Please design the piece that closes the rear of a cargo drone's top cover. It sheds rain and must leave the space below z = 700 open, because cooling air leaves there.

Datum: x aft, y sideways from the centre line, z up from the ground, in mm. The cover ahead ends at x = 745. It is ASA, and in the sun it grows both ways from x = 0 on an aluminium frame. At x = 745 it is 513 to each side at z = 768, leans in 3° and has its crown at about z = 862, with corners of about R42. Your piece carries that surface on and may reach x = 1080.

Two fixed tubes, 100 in diameter, pass out through the rear corners. Their axes cross (837, ±513, 807) and run outward along (0.47, ±0.71, 0.52). The piece must go on from behind with the tubes in place. Two ribs at y = ±255, from x = 760 to 880, will support its underside.

It lives in sun and rain and carries only air loads. We need 60 a year.

The job is a light weatherproof shell with a smooth double curve, 60 times a year. Vacuum-formed ASA suits that: one cheap tool, and a plastic that stands sunlight. The 3° lean of the flanks also lets the sheet leave its tool.

The finished wall is 1.2 mm, since the two ribs carry the piece and only air presses on it. It starts at x = 748, which leaves a 3 mm seam to the cover ahead, and ends below at z = 715, so the air outlet stays open. The seam is that wide for the sun: from 20 to 60 °C the cover's end moves 745 x 40 x (95 - 23) x 10^-6 = 2.1 mm aft against the frame, which leaves 0.9 mm. A 1 mm seam would be 1.1 mm too narrow, and the two edges would press on each other.

The tubes decide the corners. Everything outboard of y = 452 is routed away forward of x = 912, except the low flank behind a sloping edge. That edge rises at 48°, parallel to the tube in side view, and passes about 11 mm from it. With the front of the corner open, the tail slides in from behind under both tubes. The notches have 12 mm corner radii, so that no crack starts there.

CAD program (FreeCAD, mm):

```python
"""Tail. The lip that ends the top. A piece of its own, so that it slides in under the two fixed tubes"""

import math
import FreeCAD as App
import Part
from FreeCAD import Vector

BOTH = (-1, 1)


def sin(degrees):
    return math.sin(math.radians(degrees))


def cos(degrees):
    return math.cos(math.radians(degrees))


def tan(degrees):
    return math.tan(math.radians(degrees))


HALF_WIDTH, WAIST_Z, DRAFT = 513, 768, 3
TAIL_WALL = 1.2
NOSE_AT, NOSE_R = (-688, 585), 285
NOSE_PIVOT, TAIL_PIVOT = (-650, 600), (900, 700)
NOSE_ROWS = [(-650, 366, 84), (-740, 367, 88), (-820, 374, 102), (-885, 394, 112), (-925, 430, 118)]  # x, z, corner radius
NOSE_ANGLES, NOSE_CORNER = (200, 185, 170, 155, 140), 120
COWL_ROWS = [(-862, 811, 116), (-800, 850, 106), (-730, 880, 92), (-650, 904, 82), (-540, 927, 80), (-400, 945, 79), (-240, 956, 77), (-80, 959, 73), (80, 955, 68),
             (240, 944, 63), (400, 925, 58), (550, 902, 52), (680, 877, 45), (790, 851, 40), (870, 829, 38), (925, 811, 37), (957, 788, 36), (974, 752, 36), (986, 700, 36)]
TAIL_X = 748  # 3 mm behind the cover ahead, whose end moves 2.1 mm aft in the sun
TAIL_Z = 715
NOTCH_Y = 452
NOTCH_R = 12
TAIL_RAMP = ((836, TAIL_Z), (912, 799))


def skin_rows():
    return NOSE_ROWS + [(NOSE_AT[0] + NOSE_R * cos(a), NOSE_AT[1] + NOSE_R * sin(a), NOSE_CORNER) for a in NOSE_ANGLES] + COWL_ROWS


def crown_line():
    line = Part.BSplineCurve()
    line.interpolate([Vector(x, 0, z) for x, z, _ in skin_rows()])
    return line.toShape()


def flank_y(z):
    return HALF_WIDTH - (z - WAIST_Z) * tan(DRAFT)


def skin_section(x, z, corner, inset):
    """A section across the fuselage, from its spine to the crown at x, z. Sections fan round nose and tail."""
    line = crown_line()
    crown = Vector(x, 0, z)
    outward = line.tangentAt(line.Curve.parameter(crown)).cross(Vector(0, 1, 0))
    if x <= NOSE_PIVOT[0]:
        pivot = Vector(NOSE_PIVOT[0], 0, NOSE_PIVOT[1])
        ray = (crown - pivot).normalize()
        foot, half, lean = pivot + ray * 20, flank_y(NOSE_PIVOT[1] + 20), tan(DRAFT) * (1 if ray.z > 0 else -ray.x)
    else:
        pivot = Vector(TAIL_PIVOT[0], 0, TAIL_PIVOT[1])
        level = max(NOSE_PIVOT[1] + 20, TAIL_PIVOT[1] + 5 - (TAIL_PIVOT[0] - x) / 5)
        foot = pivot + (crown - pivot).normalize() * 8 if x > TAIL_PIVOT[0] else Vector(x, 0, level)
        half, lean = flank_y(foot.z), tan(DRAFT) * max((crown - foot).normalize().z, 0.3)
    way = (crown - foot).normalize()
    high = (crown - foot).Length - inset / way.dot(outward)
    top = half - inset - lean * high

    def at(y, up):
        return foot + Vector(0, y, 0) + way * up

    # the two top corners are rounded, tangent to the leaning flanks
    radius = corner - inset
    tilt = math.degrees(math.atan(lean))
    flat = top - radius * tan(45 - tilt / 2)
    arc = [(flat + radius * cos(a), high - radius + radius * sin(a)) for a in (tilt, 45 + tilt / 2)] + [(flat, high)]
    right = [at(y, up) for y, up in arc]
    left = [at(-y, up) for y, up in reversed(arc)]
    start, end = at(inset - half, 0), at(half - inset, 0)
    return Part.Wire([
        Part.LineSegment(start, end).toShape(),
        Part.LineSegment(end, right[0]).toShape(),
        Part.Arc(*right).toShape(),
        Part.LineSegment(right[-1], left[0]).toShape(),
        Part.Arc(*left).toShape(),
        Part.LineSegment(left[-1], start).toShape(),
    ])


def skin_body(inset=0):
    return Part.makeLoft([skin_section(*row, inset) for row in skin_rows()], True, False, False, 8)


def tail_corner():
    """What stays of the flank behind a tube: x, z."""
    (x0, z0), (x1, z1) = TAIL_RAMP
    return [(2 * x0 - x1, 2 * z0 - z1), (x1, z1), (x1, 1000), (1100, 1000), (1100, 2 * z0 - z1)]


points = [Vector(x, -600, z) for x, z in tail_corner()]
ramp = Part.Face(Part.makePolygon(points + points[:1])).extrude(Vector(0, 1200, 0))
bend = Vector(TAIL_RAMP[1][0], 0, TAIL_RAMP[1][1])
ramp = ramp.makeFillet(NOTCH_R, [e for e in ramp.Edges if (e.CenterOfMass - bend).Length < 0.1])

notches = []
for side in BOTH:
    notch = Part.makeBox(240, 120, 250, Vector(TAIL_RAMP[1][0] - 240, side * (NOTCH_Y + 60) - 60, TAIL_Z - 10))
    notch = notch.makeFillet(NOTCH_R, [e for e in notch.Edges if e.BoundBox.ZLength > 1])
    notches.append(notch.cut(ramp))

tail = skin_body(0).common(Part.makeBox(1000 - TAIL_X, 1200, 1000 - TAIL_Z, Vector(TAIL_X, -600, TAIL_Z)))
tail = tail.cut(skin_body(TAIL_WALL))
for notch in notches:
    tail = tail.cut(notch)

result = tail
Part.show(result)
```
